The drive sprocket of a small crawler turns on its own shaft, so that track pull stays off the gear motor. This part holds that shaft's bearings. Distances are from its foot, outward along the axis.

- Foot: on a 3 mm plate, clamped by four M4 screws on a 50 mm circle at 45° into a boss 58 mm across.
- Gear motor behind the plate: its 22 mm pilot stands 2 mm past the foot's plane and must be in line with the bearings. Four screw heads, 7.6 × 2.2 mm, stand there too, on a 35 mm circle at 0°.
- Two bearings 17 × 30 × 7 mm, starting at 7 and 22 mm; outboard of them a lip seal 20 × 30 × 5 mm.
- The sprocket is a cup, 41 mm inside, that turns round this part from 9 mm outward. Its floor is at 37 mm.
- Track pull: 262 N at 24 mm.
- Mud, water; 200 a year.

Motor and shaft must share one axis, so pilot bore and bearing seat are cut in one clamping. That makes it a turned part, open from end to end, with a 22 mm bore in its foot. 6061-T6 is light, turns well and is anodised against the wet.

The flange is 58 × 6 mm. The nose is 38 mm across and 36 mm long, which leaves the sprocket's cup 1.5 mm all round and 1 mm at its floor.

The seat is 29.98 mm, a light press. The first bearing stops on a shoulder at 7 mm; a circlip groove at 29.1 mm holds the second. The seal has the bearings' outside diameter, so it uses the same bore. At the groove 3.3 mm of wall remains.

Four drilled pockets in the foot, 8.5 mm wide and 2.5 mm deep, clear the motor's screw heads.

The track's pull tips the foot with 262 × 24 = 6,290 N mm. Two screws, 47 mm from the flange's far edge, hold that with 67 N each.

The model, in FreeCAD:

```python
"""Bearing housing. The gearhead's pilot enters the bore of its foot, which is bored in line with the bearings' seat."""

import FreeCAD as App
import Part
from FreeCAD import Vector
from math import cos, radians, sin, tan

EDGE_BREAK, SMALL_BREAK = 0.5, 0.3
CLEARANCE = {3: 3.4, 4: 4.5, 5: 5.5, 6: 6.6}
DRILL_POINT = 118
BEARINGS = {"608": (8, 22, 7, 12.5), "6001": (12, 28, 8, 17.1), "6903": (17, 30, 7, 21.2)}  # bore, outside, width, inner ring
COLLAR_PLAY = 0.1
MOTOR_CIRCLE = 35
MOTOR_PILOT = 22
HOUSING_FLANGE, HOUSING_FLANGE_HEIGHT, HOUSING_CIRCLE = 58, 6, 50
HOUSING_NOSE, HOUSING_LENGTH, HOUSING_LIP, HOUSING_SHOULDER = 38, 36, 27, 7
HOUSING_POCKET, HOUSING_POCKET_DEPTH = 8.5, 2.5
_, DRIVE_OUTSIDE, DRIVE_BEARING_WIDTH, _ = BEARINGS["6903"]
DRIVE_SEAT = DRIVE_OUTSIDE - 0.02  # N7
DRIVE_SLEEVE_LENGTH = 8
DRIVE_BEARINGS = [HOUSING_SHOULDER + k * (DRIVE_BEARING_WIDTH + DRIVE_SLEEVE_LENGTH) for k in (0, 1)]
JOURNAL_END = DRIVE_BEARINGS[1] + DRIVE_BEARING_WIDTH
CIRCLIP_Z, CIRCLIP_GROOVE, CIRCLIP_GROOVE_WIDTH = JOURNAL_END + COLLAR_PLAY, 31.4, 1.3  # DIN 472, 30 mm


def polar(radius, angle):
    return Vector(radius * cos(radians(angle)), radius * sin(radians(angle)), 0)


def bolt_circle(diameter, start=45):
    return [polar(diameter / 2, start + 90 * k) for k in range(4)]


def drill_shape(diameter, depth):
    """A drilled hole from z = 0 down, with its point."""
    bottom = Vector(0, 0, -depth)
    point = diameter / 2 / tan(radians(DRILL_POINT / 2))
    hole = Part.makeCylinder(diameter / 2, depth, bottom)
    return hole.fuse(Part.makeCone(diameter / 2, 0, point, bottom, Vector(0, 0, -1)))


def rims(shape, z):
    return [e for e in shape.Edges if isinstance(e.Curve, Part.Circle) and abs(e.CenterOfMass.z - z) < 1e-6]


housing = Part.makeCylinder(HOUSING_FLANGE / 2, HOUSING_FLANGE_HEIGHT)
housing = housing.fuse(Part.makeCylinder(HOUSING_NOSE / 2, HOUSING_LENGTH)).removeSplitter()
housing = housing.cut(Part.makeCylinder(MOTOR_PILOT / 2, HOUSING_LENGTH))
pilot_rim = [e for e in rims(housing, 0) if abs(2 * e.Curve.Radius - MOTOR_PILOT) < 1e-6]
housing = housing.makeChamfer(SMALL_BREAK, pilot_rim)
housing = housing.cut(Part.makeCylinder(HOUSING_LIP / 2, HOUSING_LENGTH, Vector(0, 0, HOUSING_FLANGE_HEIGHT)))
housing = housing.cut(Part.makeCylinder(DRIVE_SEAT / 2, HOUSING_LENGTH, Vector(0, 0, HOUSING_SHOULDER)))
housing = housing.makeChamfer(EDGE_BREAK, rims(housing, HOUSING_LENGTH))
housing = housing.cut(Part.makeCylinder(CIRCLIP_GROOVE / 2, CIRCLIP_GROOVE_WIDTH, Vector(0, 0, CIRCLIP_Z)))

pocket = drill_shape(HOUSING_POCKET, HOUSING_POCKET_DEPTH)
pocket.rotate(Vector(0, 0, 0), Vector(1, 0, 0), 180)
for place in bolt_circle(MOTOR_CIRCLE, start=0):  # room for the heads of the motor's screws
    housing = housing.cut(pocket.translated(place))
for place in bolt_circle(HOUSING_CIRCLE):
    housing = housing.cut(Part.makeCylinder(CLEARANCE[4] / 2, HOUSING_LENGTH, place))

result = housing.removeSplitter()
Part.show(result)
```
